Eight insulated wires must reach the contacts of a Cat 6A plug in a fixed order and at fixed places, because their spacing governs crosstalk. The part wanted here holds them while the plug is pushed on. Datum: the centre of its pocket, x across.
- Wires 0.95 mm in diameter, at x = ±0.51, ±1.53, ±2.55 and ±3.57, alternately 0.445 above and below centre; the one at +3.57 is above.
- Pocket 8.9 wide, 3.1 high, 2.9 long, with the lower corner at -x cut about 0.6 mm at 45°.
- Ahead, each wire enters a funnel 1.7 mm across.
- Wires are threaded in by their cut ends, from the rear.
- No load in service; -20 to +60 °C; flame-retardant.
- 1,000,000 a year.

Neighbouring wires lie √(1.02² + 0.89²) = 1.35 mm apart. Bores of 1.05 mm give each wire 0.1 mm of play and leave 0.30 mm of wall between them, and as much at the bar's ends. Nylon 6 flows into webs that thin, so the bar is injection moulded in a V-0 grade on eight core pins.

The block is 8.8 x 3 x 2.8 mm, with 0.1 mm of play in its pocket. Play in pocket and bore together can put a wire 0.1 mm off centre, while the funnel ahead catches at least (1.35 - 0.95) / 2 = 0.20 mm, so every wire finds its way.

The rear mouths open to 1.15 mm to help with threading. One corner is cut by 0.6 mm: a bar turned end for end or upside down will not enter, which protects the wire order. The other edges along its length are rounded by 0.3 mm.

The part in CadQuery (millimetres):

```python
"""Load bar. The origin lies on its rear face, 0.8 above the pocket's centre; y points up and z forward, the way the wires go."""

import cadquery as cq

PITCH = 1.02
BAR_W = 8.8
BAR_H = 3
BAR_L = 2.8
BAR_R = 0.3
BAR_KEY = 0.6
ROW_Y, ROW_GAP, BAR_BORE, BAR_MOUTH = -0.8, 0.89, 1.05, 1.15
FUNNEL_ANGLE = 20
PINS = [((3.5 - k) * PITCH, ROW_Y + (-1) ** k * ROW_GAP / 2) for k in range(8)]  # pins 1 to 8; odd pins in the upper row

side, low, high = BAR_W / 2, ROW_Y - BAR_H / 2, ROW_Y + BAR_H / 2

# The load bar's outline with its cut corner
bar = (
    cq.Workplane("XY")
    .polyline([(side, low), (side, high), (-side, high), (-side, low + BAR_KEY), (BAR_KEY - side, low)])
    .close()
    .extrude(BAR_L)
    .edges("|Z")
    .fillet(BAR_R)
)

# Pin holes, with their mouths in the rear face (on its workplane, y is reversed)
bar = (
    bar.faces("<Z")
    .workplane(origin=(0, 0, 0))
    .pushPoints([(x, -y) for x, y in PINS])
    .cskHole(BAR_BORE, BAR_MOUTH, 2 * FUNNEL_ANGLE)
)

result = bar
```
